Two parallel pivot pins, 130 mm apart, carry the links of a robot's lift. The links swing on polymer bushes, and the pins themselves must not turn in their plates, or they would wear the holes. Each 16 mm pin ends in a shoulder that stands 1.2 mm proud of the plate, followed by an M10 end 19 mm long for a lock nut 11.4 mm high. Design the piece that keeps both pins from turning. A pin carries up to 2.1 kN, and dry friction could reach 0.2. The place is open to rain and soil; 24 are wanted each year.

Friction at the bush can turn a pin with 2,100 × 0.2 × 8 mm = 3.4 N m. If one strap is clamped to both pins, neither can turn without moving the other. The links swing together, so both pins can push the strap the same way, with 2 × 3.36 = 6.7 N m; over 130 mm that is only 52 N.

The strap is laser-cut from 5 mm mild steel, 36 mm wide with round ends and 166 mm long. It has two 10.5 mm holes. Their 0.5 mm of play takes up small errors in the pins' spacing. Each nut clamps it against the pin's shoulder, not against the plate, so the 1.2 mm gap stays and the links aren't pinched. Strap and nut use 16.4 of the 19 mm of threaded end.

It needs no bends or machining. It is tumbled to take off the sharp edges, then powder coated with the clamping faces masked.

The part in OpenSCAD (millimetres):

```openscad
// Pin keeper.

$fn = 96;

POST_LEAN = 21;
PIVOT_ALONG = [165, 295];
KEEPER = [36, 5];
PIN_BORE = 10.5;

// Joins two link pins so that neither turns. The lower pin is the origin; x points forward and y up.
module keeper() {
    spots = [[0, PIVOT_ALONG[1] - PIVOT_ALONG[0]], [0, 0]];
    rotate([0, 0, POST_LEAN])
        linear_extrude(height = KEEPER[1])
            difference() {
                hull()
                    for (at = spots)
                        translate(at) circle(d = KEEPER[0]);
                for (at = spots)
                    translate(at) circle(d = PIN_BORE);
            }
}

keeper();
```
